Pump, flow meter, hose tee and a downward-looking radar ride behind a drone's spray tank and need one common support.

Datum: tank centreline (x), plane of its insert faces (y = 0, rearward positive), level on which the pump stands (z = 0); mm.

- Tank: four M5 inserts at x ±78, z 12 and 44. Blow moulding varies the distance between left and right by up to 1.2 mm. An outlet, 38 mm across, projects at x 0, z 28.
- M3 screws: pump at x −102 and −58, y 25 and 69; flow meter at (22, 47) and (46, 71); tee at (80, 49).
- Radar underneath, with a free view down, M3 screws at (−27, 31) and (11, 31).
- Load: 0.4 kg in all, at up to 3 g, plus pump vibration.
- Wet with crop chemicals.
- 3,000 a year.

All the units bolt to one level and the tank offers one upright plane, so a single bend does the job. I laser-cut 2 mm aluminium 5052-H32, which bends well and resists corrosion, and anodise it. At 3,000 a year a stamping die isn't needed.

The shelf is 220 mm wide and 77 mm deep. Two ears, each 65 mm wide and 53 mm high, turn up against the tank. The 90 mm between them clears the outlet. The pump stands about 47 mm out, so 0.4 kg at 3 g gives 12 N × 47 mm = 0.56 N m. If the ear beside the pump takes it all, that is 13 MPa, which leaves ample room for vibration.

The left ear has two 5.8 mm holes, which fix the position. The right ear has 8.5 × 5.8 mm slots, which take up the varying distance. The two rows of screws, 32 mm apart, keep the shelf from nodding. Bend radius is 3 mm inside; the free corners are rounded to 5 mm.

CAD program (CadQuery, mm):

```python
"""Pump shelf. Sheet bracket for pump, flow meter, hose tee and radar.

Counted from the drone's origin: the plane of the insert faces lies at y = 209, the level on which the pump stands at z = 172.
"""

import cadquery as cq

M3_CLEAR = 3.4
TEE_SCREW = 10
TANK = ((124, 115, -116, 205), (200, 147, -166, 208), (290, 120.5, -158, 204.5))
BELT_Z = TANK[1][0]
TANK_REAR = TANK[1][3]
TANK_INSERT_PROUD = 1
SHELF_Z, SHELF_T, SHELF_X, SHELF_REAR, SHELF_EAR, SHELF_EAR_X = 172, 2, 110, TANK_REAR + 78, 53, 45
SHELF_SCREW_X, SHELF_SCREW_Z = 78, 16  # two rows, above and below the belt
SHELF_HOLE, SHELF_SLOT = 5.8, 8.5  # ISO 273 coarse in the left ear; slots in the right one take up the blown tank's shrinkage
PUMP_AT = (-80, TANK_REAR + 48)
PUMP_FEET = (22, 22)
METER_AT, FEED_TEE_AT, RADAR_AT = (34, TANK_REAR + 60), (90, TANK_REAR + 60), (-8, TANK_REAR + 32)

SHELF_SCREWS = [(a * SHELF_SCREW_X, BELT_Z + b * SHELF_SCREW_Z) for a in (1, -1) for b in (1, -1)]
PUMP_POINTS = [(PUMP_AT[0] + a * PUMP_FEET[0], PUMP_AT[1] + b * PUMP_FEET[1]) for a in (1, -1) for b in (1, -1)]
METER_POINTS = [(METER_AT[0] + a * 12, METER_AT[1] + a * 12) for a in (1, -1)]
FEED_TEE_POINT = (FEED_TEE_AT[0] - TEE_SCREW, FEED_TEE_AT[1] - TEE_SCREW)
RADAR_TAPS = [(-19, 0), (19, 0)]
RADAR_POINTS = [(RADAR_AT[0] + x, RADAR_AT[1]) for x, _ in RADAR_TAPS]
SHELF_HOLES = [*PUMP_POINTS, *METER_POINTS, FEED_TEE_POINT, *RADAR_POINTS]
SHELF_BEND, SHELF_ROUND = 3, 5  # inside radius of the bend, radius of the corners
SHELF_CORNER = TANK_REAR + TANK_INSERT_PROUD
SHELF_FRONT = SHELF_CORNER + SHELF_T + SHELF_BEND + 2  # the edge between the ears, clear of the bend

outer, inner, top = (SHELF_CORNER, SHELF_Z - SHELF_T), (SHELF_CORNER + SHELF_T, SHELF_Z), SHELF_Z + SHELF_EAR
bend_y, bend_z = inner[0] + SHELF_BEND, inner[1] + SHELF_BEND  # centre of the bend

shelf = (
    cq.Workplane("YZ")
    .moveTo(bend_y, outer[1])
    .lineTo(SHELF_REAR, outer[1])
    .lineTo(SHELF_REAR, SHELF_Z)
    .lineTo(bend_y, SHELF_Z)
    .tangentArcPoint((inner[0], bend_z), relative=False)
    .lineTo(inner[0], top)
    .lineTo(SHELF_CORNER, top)
    .lineTo(SHELF_CORNER, bend_z)
    .tangentArcPoint((bend_y, outer[1]), relative=False)
    .close()
    .extrude(SHELF_X, both=True)
)

gap = cq.Workplane("XY", origin=(0, TANK_REAR, outer[1])).box(
    2 * SHELF_EAR_X, SHELF_FRONT - TANK_REAR, top - outer[1], centered=(True, False, False)
)
shelf = shelf.cut(gap).edges("(|Z and >Y) or (|Y and >Z)").fillet(SHELF_ROUND)

shelf_holes = (
    cq.Workplane("XY", origin=(0, 0, SHELF_Z - SHELF_T))
    .pushPoints(SHELF_HOLES)
    .circle(M3_CLEAR / 2)
    .extrude(SHELF_T)
)
ear_holes = (
    cq.Workplane("XZ", origin=(0, SHELF_FRONT, 0))
    .pushPoints([point for point in SHELF_SCREWS if point[0] < 0])
    .circle(SHELF_HOLE / 2)
    .extrude(SHELF_FRONT - TANK_REAR)
)
ear_slots = (
    cq.Workplane("XZ", origin=(0, SHELF_FRONT, 0))
    .pushPoints([point for point in SHELF_SCREWS if point[0] > 0])
    .slot2D(SHELF_SLOT, SHELF_HOLE)
    .extrude(SHELF_FRONT - TANK_REAR)
)

result = shelf.cut(shelf_holes).cut(ear_holes).cut(ear_slots)
```
